The right-hand bracket of an outdoor disconnector carries one end of a welded-on steel angle with three insulator posts, and the bush of the operating shaft, in a bore of 30 mm. From the shaft's axis, the breaker's wall stands 98 mm behind, with M10 threads 4 mm above and 54 mm below, 24 mm inward of the bracket's outer face; the angle, 75 x 55 x 9 mm, has its front corner 189 mm in front and 59 mm below, and its 75 mm leg rises toward the wall at 30°. The line can pull this bracket with 750 N in any direction in its plane, 344 mm in front of the shaft and 103 mm above it, and a man hanging on the blocked lever presses the bush down with 4.2 kN; 1,500 are needed a year, for salt air and rain.

The loads act in an upright plane, so the bracket is an upright plate: 4 mm S355, cut by laser and bent. It is 107 mm high at the wall, but the relief in the upper corner leaves 98 mm of bend. With both loads downward, (750 N x 442 mm + 4,200 N x 98 mm) / 6,400 mm³ = 116 MPa. Just behind the angle, where the relief for the sloping bend leaves 46.6 mm of the plate's 55 mm, the line's worst pull gives 750 N x 271 mm / 1,450 mm³ = 140 MPa. The steel yields at 355 MPa. Neither figure counts the flanges.

Three flanges, 44 mm wide, turn inward. The rear one takes the two bolts in 11 mm holes, clear of the bend. Those along the top and the slope keep the thin plate from buckling. The sloping one ends where the angle begins, so that the angle can be welded directly to the plate. The open lower edge lets rain and molten zinc out.

The 30 mm seat is bored after bending. The welded frame is galvanised. Zinc some 0.07 mm thick would narrow the seat by 0.14 mm, so it is cleaned out before the bush is pressed in.

The left-hand bracket has an 18 mm hole below the shaft for a padlock, which blocks a lobe on the shaft beside it. This bracket has no lobe beside it, and so no hole: a padlock here would not keep the blades open, though a lineman might trust it.

CAD program (CadQuery, mm):

```python
"""Right frame arm.

Origin on the shaft's axis, on the outer face; x runs back to the wall, y up and z outward.
The places among the sizes are measured from the breaker's own datum; seen() brings them to this origin.
"""

from math import atan2, cos, degrees, dist, radians, sin, tan
import cadquery as cq


def polar(r, angle, centre=(0, 0)):
    return (centre[0] + r * cos(radians(angle)), centre[1] + r * sin(radians(angle)))


def seen(point, origin):
    """The point, measured from origin."""
    return (point[0] - origin[0], point[1] - origin[1])


def heading(a, b):
    return degrees(atan2(b[1] - a[1], b[0] - a[0]))


BOX_W = 220
WALL = BOX_W / 2
FRAME_X, FRAME_T, FRAME_TOP, FRAME_LOW, FRAME_FLANGE = 440, 4, 202, 95, 44
TILT = 30
BEAM_EDGE = (-397, 113)
BEAM_W = 75
FRAME_BOLT, FRAME_BOLT_X, FRAME_BOLT_Z = 10, 416, (118, 176)
SHAFT = (-208, 172)
MAIN_BUSH_SEAT = 30
CLEAR = {3: 3.4, 4: 4.5, 5: 5.5, 6: 6.6, 8: 9, 10: 11, 12: 13}  # clearance holes

knee = (BEAM_EDGE[0] + (FRAME_TOP - BEAM_EDGE[1]) / tan(radians(TILT)), FRAME_TOP)
nose = (BEAM_EDGE[0] + (BEAM_EDGE[1] - FRAME_LOW) * tan(radians(TILT)), FRAME_LOW)
nose, heel, top, knee, edge = (seen(p, SHAFT) for p in (nose, (-WALL, FRAME_LOW), (-WALL, FRAME_TOP), knee, BEAM_EDGE))
bend = 2 * FRAME_T
flanges = [(heel, top, 0, bend + 1), (top, knee, bend + 1, 2.5), (knee, edge, 2.5, BEAM_W + 0.5)]  # from, to, and how far short of each

part = (
    cq.Workplane("XY")
    .polyline([nose, heel, top, knee, edge])
    .close()
    .moveTo(0, 0)
    .circle(MAIN_BUSH_SEAT / 2)
    .extrude(-FRAME_T)
)

# room for the bends along the plate's edges
for a, b, *_ in flanges:
    along = cq.Plane(origin=(*a, 0), xDir=(*polar(1, heading(a, b)), 0), normal=(0, 0, 1))
    length = dist(a, b) - (BEAM_W - FRAME_T if b == edge else 0)
    part = part.cut(cq.Workplane(along).rect(length, bend, centered=False).extrude(-FRAME_T))

# the bent flanges
for a, b, start, short in flanges:
    way = heading(a, b)
    across = cq.Plane(origin=(*polar(start, way, a), 0), xDir=(*polar(1, way + 90), 0), normal=(*polar(1, way), 0))
    flange = (
        cq.Workplane(across)
        .moveTo(bend + 1, 0)
        .lineTo(bend, 0)
        .threePointArc(polar(bend, 135, (bend, -bend)), (0, -bend))
        .lineTo(0, -FRAME_FLANGE)
        .lineTo(FRAME_T, -FRAME_FLANGE)
        .lineTo(FRAME_T, -bend)
        .threePointArc(polar(bend - FRAME_T, 135, (bend, -bend)), (bend, -FRAME_T))
        .lineTo(bend + 1, -FRAME_T)
        .close()
        .extrude(dist(a, b) - start - short)
    )
    part = part.union(flange)

# frame bolt holes
bolts = (
    cq.Workplane("YZ", origin=(heel[0], 0, FRAME_BOLT_X - FRAME_X))
    .pushPoints([(z - SHAFT[1], 0) for z in FRAME_BOLT_Z])
    .circle(CLEAR[FRAME_BOLT] / 2)
    .extrude(-FRAME_T)
)
result = part.cut(bolts)
```
